- Central body of a soft octopus-like swimmer. It holds eight arms and shares air from four feeds among them.
- Datum: main axis; z = 0 at the swimmer's underside.
- Arms: at 22.5° and every 45° on. Root centre at radius 22, z 9, pointing out and down, 51° off the axis. Each ends 1 mm behind that point in a 15 mm disc with two air spigots, 2.8 mm either side, 4 long, 3.2 to 2.4 mm.
- Feeds 1 to 4: 2 mm tubes from below at radius 4, at 225°, 135°, 45°, 315°, ending at z 8.5. Feeds 1 and 2 serve anticlockwise and clockwise spigots (seen from above) from 90° to 270°; 3 and 4 the others.
- Bottom closure: 36 mm flange below z 1.5, 27.7 mm boss to z 4, forks to z 9.5 with a 2.8 mm gap, turned 13° anticlockwise from the y axis; 4 mm sleeves round feeds 1 and 3, also to z 9.5.
- Dome: 39 mm across at z 27; two half-round pilots, 32.7 mm across, reach down to z 25.5, with a 2.8 mm gap turned 19° clockwise from the y axis.
- Air 0.45 bar; water to 0.3 m.
- 5 a year.

Four feeds must reach sixteen spigots, so I make the body its own manifold. Two half-round chambers lie between z 4 and 10.5 for feeds 1 and 3, and two between z 20.5 and 27 for feeds 2 and 4. A 2.5 mm wall parts each pair. Feeds 2 and 4 pass the lower level inside 5 mm bosses.

From each socket a long 2.3 mm channel slants to the upper level, and a short one meets a 2.8 mm riser from the lower. Both levels open at an end face, so their cores can be drawn.

The material is silicone of Shore 40A, firm enough to hold the sockets, and it bonds with fresh silicone. The mould parts at the 55 mm rim. The sockets point 51° off its draw, so each needs a loose plug drawn along its own axis.

Spigot seats are 0.15 mm wider all round, for a film of bond. At the top, 3 mm of land stays outside the 33 mm chambers to hold the dome.

The model, in build123d:

```python
"""Main body."""

from build123d import *

BODY_D = 55
HEEL_R, HEEL_Z = 18.5, 1.5
UNDER_RIM = (26.7, 12)
RIM_Z, SEAM_Z = 14.5, 27
CREASES = [(22.5, 22), (19.5, SEAM_Z), (17.8, 31)]
RIDGE_RISE = 0.5
SKIRT_SLOPE = 48
CLOSURE_H = 4
BOND = 0.15  # film of fresh silicone in a seat, more than the moulds scatter
LEAD_IN = 0.4
ARMS = 8
ARM_PITCH = 360 / ARMS
SOCKET_R, SOCKET_Z, SOCKET_ANGLE = 22, 9, 51
COLLAR_D, COLLAR_R, COLLAR_AT, COLLAR_TILT = 16, 0.8, 0.3, 8  # the bead of bonding silicone under each root is cast with the body, and leads the root in
ROOT_L = 40
ROOT_BASE_D = 15
CAP_T = 1
SKIN_L = ROOT_L - CAP_T
SPIGOT_D = 3.2
SPIGOT_TIP_D = 2.4
SPIGOT_L = 4
SPIGOT_OFFSET = 2.8
TUBE_D = 2
CHANNEL_D = TUBE_D + 2 * BOND
FEED_CIRCLE_R, FEED_END_Z, FEED_WAY_D = 4, 8.5, 1.5  # feed tubes 2 and 4 are bonded here over 4.5 mm, up to a shoulder
FEED_ANGLES = (225, 135, 45, 315)  # groups 1 to 4
LOWER_CHAMBER_D, LOWER_CHAMBER_TOP = 28, 10.5
UPPER_CHAMBER_D, UPPER_CHAMBER_FLOOR = 33, 20.5
PARTITION, CHAMBER_CORNER, BOSS_D = 2.5, 1.5, 5
LOWER_SKEW, UPPER_SKEW = 13, -19  # each partition runs between the channels of its level
RISER_D, RISER_AT, RISER_TOP = 2.8, 12, 18.4
SHORT_CHANNEL, LONG_CHANNEL = 11.8, 18.8
ON_BASE = (Align.CENTER, Align.CENTER, Align.MIN)
LEFT, RIGHT = 1, -1


def on_root(s):
    return Pos(0, 0, s)


def tapered(base_d, tip_d, s, length=SKIN_L):
    """The radius of a cone at s."""
    return (base_d + (tip_d - base_d) * s / length) / 2


def turned_about_z(*points):
    """A round body from its corners, as (diameter, z)."""
    with BuildPart() as part:
        with BuildSketch(Plane.XZ):
            with BuildLine():
                Polyline(*[(diameter / 2, z) for diameter, z in points], close=True)
            make_face()
        revolve(axis=Axis.Z)
    return part.part


HEADINGS = [Rot(0, 0, ARM_PITCH * (k + 0.5)) for k in range(ARMS)]
SOCKETS = [turn * Pos(SOCKET_R, 0, SOCKET_Z) * Rot(0, 180 - SOCKET_ANGLE, 0) * Rot(0, 0, 180) for turn in HEADINGS]
FEEDS = [Rot(0, 0, angle) * Pos(FEED_CIRCLE_R, 0, 0) for angle in FEED_ANGLES]
UPPER_FEEDS = FEEDS[1::2]
INLETS = [Pos(0, side * SPIGOT_OFFSET, -CAP_T) for side in (LEFT, RIGHT)]


def bell():
    """The outside of the main body: socket cone, rim, skirt, the lower ring ridge, and a collar round each socket."""
    heel, rim = (HEEL_R, HEEL_Z), (BODY_D / 2, RIM_Z)
    with BuildPart() as part:
        with BuildSketch(Plane.XZ):
            with BuildLine():
                Polyline(CREASES[1], (0, SEAM_Z), (0, HEEL_Z), heel)
                cone = Line(heel, UNDER_RIM)
                Spline(UNDER_RIM, rim, tangents=(cone % 1, (0, 1)))
                Spline(rim, CREASES[0], tangents=((0, 1), Vector(0, 1).rotate(Axis.Z, SKIRT_SLOPE)), tangent_scalars=(0.6, 1))
                SagittaArc(CREASES[0], CREASES[1], -RIDGE_RISE)
            make_face()
        revolve(axis=Axis.Z)
        with Locations(*[socket * on_root(COLLAR_AT) * Rot(0, COLLAR_TILT, 0) for socket in SOCKETS]):
            Torus(COLLAR_D / 2, COLLAR_R)
        Cylinder(BODY_D / 2, HEEL_Z, align=ON_BASE, mode=Mode.SUBTRACT)
    return part.part


def half_rounds(diameter, skew, bosses=(), less=0):
    """A pair of distribution chambers in plan; less is taken off all round."""
    with BuildSketch() as plan:
        Circle(diameter / 2 - less)
        Rectangle(PARTITION + 2 * less, 2 * diameter, rotation=skew, mode=Mode.SUBTRACT)
        fillet([v for v in plan.vertices() if abs(v.Y) > diameter / 4], CHAMBER_CORNER - less)
        if bosses:
            with Locations(*bosses):
                Circle(BOSS_D / 2, mode=Mode.SUBTRACT)
    return plan.sketch


def feed_bore(mouth_z, top_z):
    """A feed tube's seat with its lead-in and shoulder, and the air way beyond it."""
    return turned_about_z((0, mouth_z), (CHANNEL_D + 2 * LEAD_IN, mouth_z), (CHANNEL_D, mouth_z + LEAD_IN), (CHANNEL_D, FEED_END_Z),
                          (FEED_WAY_D, FEED_END_Z), (FEED_WAY_D, top_z), (0, top_z))


def lower_chambers():
    """The chambers of groups 1 and 3 over the closure's seat, a riser to each arm, and two feed bores to the upper level."""
    plan, bore = Pos(0, 0, HEEL_Z) * half_rounds(LOWER_CHAMBER_D, LOWER_SKEW, UPPER_FEEDS), feed_bore(CLOSURE_H, UPPER_CHAMBER_FLOOR)
    with BuildPart() as room:
        extrude(plan, LOWER_CHAMBER_TOP - HEEL_Z)
        with Locations((0, 0, HEEL_Z)):
            Cylinder(LOWER_CHAMBER_D / 2, CLOSURE_H - HEEL_Z, align=ON_BASE)
            with Locations(*[turn * Pos(RISER_AT, SPIGOT_OFFSET) for turn in HEADINGS]):
                Cylinder(RISER_D / 2, RISER_TOP - HEEL_Z, align=ON_BASE)
        with Locations(*UPPER_FEEDS):
            add(bore)
    return room.part


def upper_chambers():
    """The chambers of groups 2 and 4, open toward the dome."""
    plan = Pos(0, 0, UPPER_CHAMBER_FLOOR) * half_rounds(UPPER_CHAMBER_D, UPPER_SKEW)
    with BuildPart() as room:
        extrude(plan, SEAM_Z - UPPER_CHAMBER_FLOOR)
    return room.part


def channel(length):
    """A coned seat for a spigot, with a lead-in, and the channel behind it."""
    mouth, floor, depth = SPIGOT_D + 2 * BOND, SPIGOT_TIP_D + 2 * BOND, SPIGOT_L + BOND
    return turned_about_z((0, 0), (mouth + 2 * LEAD_IN, 0), (2 * tapered(mouth, floor, LEAD_IN, SPIGOT_L), -LEAD_IN), (floor, -depth),
                          (CHANNEL_D, -depth), (CHANNEL_D, -length), (0, -length))


def socket_room(reach=ROOT_BASE_D / 2):
    """An arm's seat with its two channels: the long one to an upper chamber, the short one to a riser."""
    channels = [inlet * channel(length) for inlet, length in zip(INLETS, (LONG_CHANNEL, SHORT_CHANNEL))]
    with BuildPart() as room:
        with Locations((0, 0, -CAP_T)):
            Cylinder(ROOT_BASE_D / 2 + BOND, reach, align=ON_BASE)
        add(channels)
    return room.part


outside, lower, upper, seat = bell(), lower_chambers(), upper_chambers(), socket_room()
with BuildPart() as part:
    add(outside)
    add([lower, upper], mode=Mode.SUBTRACT)
    with Locations(*SOCKETS):
        add(seat, mode=Mode.SUBTRACT)

result = part.part
```
